The wrist of a palletizing robot rocks on the end of its arm as the arm rises and sinks. One pin joins them. Measure from the joint's middle.

- The arm's hub holds two taper bearings, 50 mm bore and 20 wide, with their outer faces 52 mm out on each side.
- The wrist's ears stand from 65 to 101 mm out. A cap in each has a blind 50 mm bore, from 53 to 98 mm out.
- The caps press on the bearings to preload them, each through a shim ring, nominally 1 mm thick and picked at assembly; the pin must not get in the way of that.
- Constant small rocking under up to 10 kN across the pin; in a slewing crash, up to 40 kN at each side.
- A fitter pushes it in and out by hand on site.
- One per robot, 300 a year.

Preload passes through the caps, so the pin needs no shoulder, thread or head. A plain cylinder goes in from either side, and the caps keep it in.

It is 195.4 mm long, which leaves 0.3 mm at each blind end; the caps seat on their shims before they could touch it. The diameter is ground to 49.98 mm, so it slides by hand in rings and caps with little play.

Bending is bearable even in a crash. With 40 kN on each side and 41 mm from the bearing's middle to the ear's, 1.64 kN m gives 134 MPa. Wear matters more, because a sliding fit can creep as the joint rocks. I therefore turn it from 42CrMo4, induction harden the surface and grind it. Each end tapers over 3 mm, to find its way through the bearing rings without scoring them.

CAD program (CadQuery, mm):

```python
"""Wrist pin."""

import cadquery as cq

PIN_D = 50
TAPER_WIDE = 20
TAPER_DEEP = 30
PIN_PLAY = 0.02
CAP_BORE = 45
SHIM = 1
WRIST_HALF = 62

PIN_R = (PIN_D - PIN_PLAY) / 2


def pin_section(half, stock=0):
    end, r = half - (TAPER_DEEP - TAPER_WIDE) + SHIM + CAP_BORE - 0.3, PIN_R + stock
    return [(0, -end), (PIN_R - 1, -end), (r, 3 + 3 * stock - end), (r, end - 3 - 3 * stock), (PIN_R - 1, end), (0, end)]


section = pin_section(WRIST_HALF)

result = cq.Workplane("XZ").polyline(section).close().revolve(360, (0, 0, 0), (0, 1, 0))
```
